- The beam of an equal-arm balance rocks on this part. Its edge sets the length of both arms.
- Datum: the beam's mid-plane and the axis of its cross bore.
- Beam: 6 mm thick, with a honed through bore of 8 mm. The edge must lie on the bore's axis, pointing down.
- Seats: two hardened Vs of 100°, from 5.6 to 12.4 mm either side of the mid-plane. The cheeks that hold them are 11 mm apart.
- Ends: flat steel covers stand 12.5 mm either side. Total end float is to be 0.2 to 0.5 mm, with as little rubbing as possible.
- Motion: 6° each way, about 200 weighings a day, in dusty air.
- Load: 28 N, shared by the two seats.
- Yearly need: 2,000.

The edge has to stay sharp and stay on the bore's axis. The knife is therefore tool steel O1, turned, milled, hardened to 60 HRC and ground all over.

The middle is a round body, 8.03 mm across, pressed into the 8 mm bore. It is 8 mm long, so it stands 1 mm out of the beam on each side and clears the cheeks by 1.5 mm.

Beyond the body each end is a 60° wedge with its edge on the body's own axis. If the knife is pressed in slightly turned, the edge stays in place and the arms stay equal. In the 100° seats the wedge has 20° free on each side, well over the 6° of swing.

The length is 24.6 mm, which gives 0.4 mm of float between the covers. The ends are raked back by 3° from the edge upward, so that only the edge's tips can touch a cover.

CAD program (CadQuery, mm):

```python
"""Knife. A round body with a wedge at each end. The edge lies on the body's axis, so the arms stay equal however it is turned in its bore.
The ends are raked so that only the edge's tips can touch the covers"""

from math import radians, tan
import cadquery as cq

KNIFE_PRESS = 0.03
GAP = 11
CHEEK_T = 7
CHEEK_Y = GAP / 2 + CHEEK_T
KNIFE_D, KNIFE_BODY, KNIFE_ANGLE, END_FLOAT, END_RAKE = 8, 8, 60, 0.4, 3
KNIFE_L = 2 * CHEEK_Y - END_FLOAT

knife = cq.Workplane("XZ").circle((KNIFE_D + KNIFE_PRESS) / 2).extrude(KNIFE_L / 2)

# wedge flanks
for side in (-1, 1):
    flank = (
        cq.Workplane("XY")
        .box(KNIFE_L, KNIFE_L, 4 * KNIFE_D)
        .edges("|Z")
        .fillet(0.5)
        .translate((side * KNIFE_L / 2, -(KNIFE_BODY + KNIFE_L) / 2, 0))
        .rotate((0, 0, 0), (0, 1, 0), side * KNIFE_ANGLE / 2)
    )
    knife = knife.cut(flank)

# raked end
rake = KNIFE_D * tan(radians(END_RAKE))
end = (
    cq.Workplane("YZ")
    .polyline([
        (-KNIFE_L / 2 - rake, -KNIFE_D),
        (-KNIFE_L / 2 + rake, KNIFE_D),
        (-KNIFE_L, KNIFE_D),
        (-KNIFE_L, -KNIFE_D),
    ])
    .close()
    .extrude(KNIFE_D, both=True)
)
knife = knife.cut(end).mirror("XZ", union=True)

result = knife
```
